On a rover's left rear leg, a sliding rack turns the steering gear. This part carries the rack's two ball carriages and the gear's cover. Datum: steering axis at knee height; x rear, y inboard, z up, in mm.

- Stands on an arm whose top is z = 42: M6 from below at (0, 75) in a 14 mm counterbore 4.5 deep, and a 5 mm dowel at (0, 97).
- Gear: hub radius 16 from z 43; teeth to radius 39 from z 56.
- The leg sweeps up to z = 47, and higher beyond radius 85.
- The rack runs square to a line 9.3° from x toward y. Carriage backs lie 61.5 along that line, centred at z 66, 3.6 outboard and 36.9 inboard of it. Each is 20 high with four M3, 16 × 15.
- Cover: two M3, 70 apart, 29 along the line, seat z 55.
- Load: 690 N away from the gear, 65 N m tipping along the rack.
- Two a year.

There are only 9 mm between the sweeping leg at z = 47 and the gear's teeth at 56, and the guide has to reach through that gap. So its wing is a plate 6.5 mm thick, from z = 48.5 to 55, with air on both sides. Its edge passes the gear's hub with 5 mm to spare.

I mill it from one piece of 7075-T6, so foot, wing and carriage wall stay square to each other. A joint there would let the rack lift out of mesh.

The foot has a 14 mm pilot that enters the counterbore, and a dowel 22 mm away that stops it turning. The M6 then only has to clamp.

The carriages are screwed through a 5.5 mm wall, with 3.4 mm holes that allow setting. A ledge at z = 56 lies under them and sets their height. The wall runs 66 mm, just past the outermost screws. The cover's M3 threads sit in the wing, one of them in an ear.

The model, in build123d:

```python
"""Left rear guide. Reaches from the upper arm round the gear's hub, and holds the rack's carriages and the gear cover."""

import math
from build123d import *

SLIP = 0.03
PIN_PRESS = -0.02
CLEAR = {3: 3.4, 4: 4.5, 5: 5.5, 6: 6.6}  # ISO 273 medium
KNEE_R = 47
ARM_W = 42
ARM_T = 12
ARM_Z = 30
MODULE = 1.5
TEETH = 50
PITCH_R = MODULE * TEETH / 2
IDLER_Y = 2 * PITCH_R
STUD_PILOT_R = 7
STUD_PILOT = 4
GUIDE_DOWEL = 5
GUIDE_DOWEL_Y = 97
HOOD_Z = 55
HOOD_SCREW = (35, 29)
RACK_BACK = 7.5
RACK_TAIL = 123
RAIL_L = 210
RAIL_SEAT = 1
RAIL_Z = 66
CARRIAGE_W = 20
CARRIAGE_H = 10
CARRIAGE_GAP = 2
CARRIAGE_HOLES = (16, 15)
CARRIAGE_PITCH = 40.5
GUIDE_WALL = 5.5
GUIDE_HALF = 33
LUG_REACH = 276
REAR_OFFSET = PITCH_R + RACK_BACK  # the rear racks mesh without an idler
REAR_SLANT = math.degrees(math.atan2(REAR_OFFSET, LUG_REACH))
REAR_SHIFT = math.radians(REAR_SLANT - 360 / TEETH) * PITCH_R  # brings a rear rack's teeth into mesh
LOW = (Align.CENTER, Align.CENTER, Align.MIN)
DOWN = (0, 0, -1)


def polar(r, angle, z=0):
    return (r * math.cos(math.radians(angle)), r * math.sin(math.radians(angle)), z)


def corners(size, z=0, at=(0, 0)):
    return [(at[0] + i * size[0] / 2, at[1] + j * size[1] / 2, z) for i in (-1, 1) for j in (-1, 1)]


def facing(point, way):
    return Plane(origin=point, z_dir=way).location


def rods(points, way, d, length, mode=Mode.ADD):
    with Locations(*[facing(p, way) for p in points]):
        Cylinder(d / 2, length, align=LOW, mode=mode)


def drill(points, way, d, depth):
    rods(points, way, d, depth, Mode.SUBTRACT)


def block(x, y, z, mode=Mode.ADD, radius=0):
    """A block between two x, two y and two z, with upright edges of that radius."""
    with BuildSketch(Plane.XY.offset(z[0])) as plan:
        with Locations((sum(x) / 2, sum(y) / 2)):
            RectangleRounded(x[1] - x[0], y[1] - y[0], radius) if radius else Rectangle(x[1] - x[0], y[1] - y[0])
    extrude(plan.sketch, z[1] - z[0], mode=mode)


def outline(points, plane=Plane.XY):
    """A closed sketch through corners (u, v); a third number is a radius on that corner."""
    if sum(a[0] * b[1] - a[1] * b[0] for a, b in zip(points, points[1:] + points[:1])) < 0:
        points = points[::-1]
    with BuildSketch(plane) as plan:
        Polygon(*[p[:2] for p in points], align=None)
        for p in points:
            if len(p) > 2:
                fillet(plan.vertices().sort_by_distance((*p[:2], 0))[0], p[2])
    return plan.sketch


RAIL_X, RAIL_Y = RAIL_L / 2 - RACK_TAIL, RACK_BACK - RAIL_SEAT  # middle of the rail's underside
ARM_TOP, WING_Z = ARM_Z + ARM_T, KNEE_R + 1.5
FENCE, LEDGE = RAIL_Y + CARRIAGE_H, RAIL_Y + CARRIAGE_GAP + 1  # from the rack's middle: the wall that the carriages are screwed to, and the ledge under them
GUIDE_BACK, LEDGE_Z, GUIDE_TOP = FENCE + GUIDE_WALL, RAIL_Z - CARRIAGE_W / 2, RAIL_Z + CARRIAGE_W / 2 + 2
CARRIAGE_XS = [RAIL_X + s * CARRIAGE_PITCH / 2 for s in (-1, 1)]
CARRIAGE_SCREWS = [(x, GUIDE_BACK, z) for at in CARRIAGE_XS for x, z, _ in corners(CARRIAGE_HOLES, 0, (at, RAIL_Z))]
HOOD_SCREWS = [(s * HOOD_SCREW[0], HOOD_SCREW[1]) for s in (-1, 1)]


def beside_rack(along, out, *radius):
    """A point of the left rear guide, from the middle of the rack abreast of the gear."""
    at = Vector(polar(REAR_OFFSET + out, REAR_SLANT)) + polar(along, REAR_SLANT - 90)
    return (at.X, at.Y, *radius)


tail, nose, heel = REAR_SHIFT + RAIL_X - GUIDE_HALF, REAR_SHIFT + RAIL_X + GUIDE_HALF, GUIDE_DOWEL_Y + 6
ear, ear_out = HOOD_SCREW[0] + 6, HOOD_SCREW[1] - REAR_OFFSET
strip = lambda near: outline([beside_rack(*p) for p in ((nose, near), (nose, GUIDE_BACK), (tail, GUIDE_BACK), (tail, near))], Plane.XY.offset(HOOD_Z))
with BuildPart() as guide:
    block((-14, ARM_W / 2), (IDLER_Y - 14, heel), (ARM_TOP, WING_Z), radius=4)
    rods([(0, IDLER_Y, ARM_TOP)], DOWN, 2 * STUD_PILOT_R - SLIP, STUD_PILOT)
    wing = [(-14, heel, 4), (-14, IDLER_Y - 42, 6), beside_rack(-12, ear_out - 8, 10), beside_rack(ear, ear_out - 8, 4), beside_rack(ear, ear_out + 8, 4),
            beside_rack(nose, GUIDE_BACK), beside_rack(tail, GUIDE_BACK), (ARM_W / 2 + 12, heel, 8)]
    extrude(outline(wing, Plane.XY.offset(WING_Z)), HOOD_Z - WING_Z)
    extrude(strip(LEDGE), LEDGE_Z - HOOD_Z)
    extrude(strip(FENCE), GUIDE_TOP - HOOD_Z)
    drill([(0, IDLER_Y, HOOD_Z)], DOWN, 6, HOOD_Z)
    drill([(0, GUIDE_DOWEL_Y, HOOD_Z)], DOWN, GUIDE_DOWEL + PIN_PRESS, HOOD_Z - ARM_TOP)
    drill([beside_rack(x, y - REAR_OFFSET, HOOD_Z) for x, y in HOOD_SCREWS], DOWN, 3, HOOD_Z - WING_Z)
    drill([beside_rack(REAR_SHIFT + x, y, z) for x, y, z in CARRIAGE_SCREWS], polar(-1, REAR_SLANT), CLEAR[3], GUIDE_WALL + 0.5)

result = guide.part
```
